Four of these, 6,000 a year, hang a breaker box on the side of a busway duct 163.5 mm wide whose rails are 52 mm deep. Measured out from the duct's centre line, a swing hook turns on an M6 stud at 99 mm; its nut pulls the stud with 4.2 kN, its toe bears on the rail's far edge, and its heel, 11 mm outside the stud, presses back on the hanger with 4.2 × 20.5/31.5 = 2.7 kN. An M8 cup-point screw must bite the rail's side about halfway along its depth to carry fault current, a sprung earth leaf on a 4 mm rivet must touch that side first, and the two upper hangers share 317 N of weight and stick pull, in dry indoor air under a box 244 mm wide.

The hook's clamping force sets the thickness. At the stud hole the heel bends the outer flange by 2,700 × 11/(44 × 4.76²/6) = 179 MPa, and S235 yields at 235 MPa. Plate of 3 mm would reach 450 MPa.

At 6,000 a year a blanking die pays. The blank is then bent into a channel 50 mm long, drilled and tapped, and its foot is welded to the box.

The web stands 85 mm from the centre line, which leaves 3.25 mm beside the duct. The earth leaf and its rivet head take 3.0 mm of that, and the bonding screw crosses the gap. The outer flange ends 51 mm behind the box's back, 1 mm short of the rail's edge. If it stood deeper than the rail, the hook would sit on the flange and never pull on the duct.

The M8 thread gets 4.76/1.25 = 3.8 turns. It and the earth leaf's seat are masked from paint, which would insulate them.

The part in CadQuery (millimetres):

```python
"""Hanger. Lies beside the duct's rail, which its bonding screw bites."""

import cadquery as cq

HANGER_LENGTH = 50
HANGER_EDGE = 118
HANGER_GAP, HANGER_DEPTH, HANGER_T = 170, 51, 4.76  # for a duct 163.5 wide whose rails are 52 deep
HOOK_Y = 99
HOOK_HEEL = 11
EARTH_LEAF, BOND_SCREW = (-13, -13), (11, -25.5)

y = HANGER_GAP / 2
hanger = (
    cq.Workplane("YZ")
    .polyline([
        (HANGER_EDGE, 0),
        (y, 0),
        (y, -HANGER_DEPTH),
        (HOOK_Y + HOOK_HEEL, -HANGER_DEPTH),
        (HOOK_Y + HOOK_HEEL, HANGER_T - HANGER_DEPTH),
        (y + HANGER_T, HANGER_T - HANGER_DEPTH),
        (y + HANGER_T, -HANGER_T),
        (HANGER_EDGE, -HANGER_T),
    ])
    .close()
    .extrude(HANGER_LENGTH / 2, both=True)
)

# The inside radius of the bends is one thickness
hanger = hanger.edges("|X").edges("<<Y[-2]").fillet(HANGER_T)
hanger = hanger.edges("|X").edges("<Y").fillet(2 * HANGER_T)

hanger = (
    hanger
    .copyWorkplane(cq.Workplane("XY", origin=(0, HOOK_Y, -HANGER_DEPTH)))
    .circle(6 / 2)
    .cutBlind(HANGER_T)
    .copyWorkplane(cq.Workplane("XZ"))
    .moveTo(*BOND_SCREW)
    .circle(8 / 2)
    .moveTo(*EARTH_LEAF)
    .circle(4.1 / 2)
    .cutBlind(-HANGER_EDGE)
)

result = hanger
```
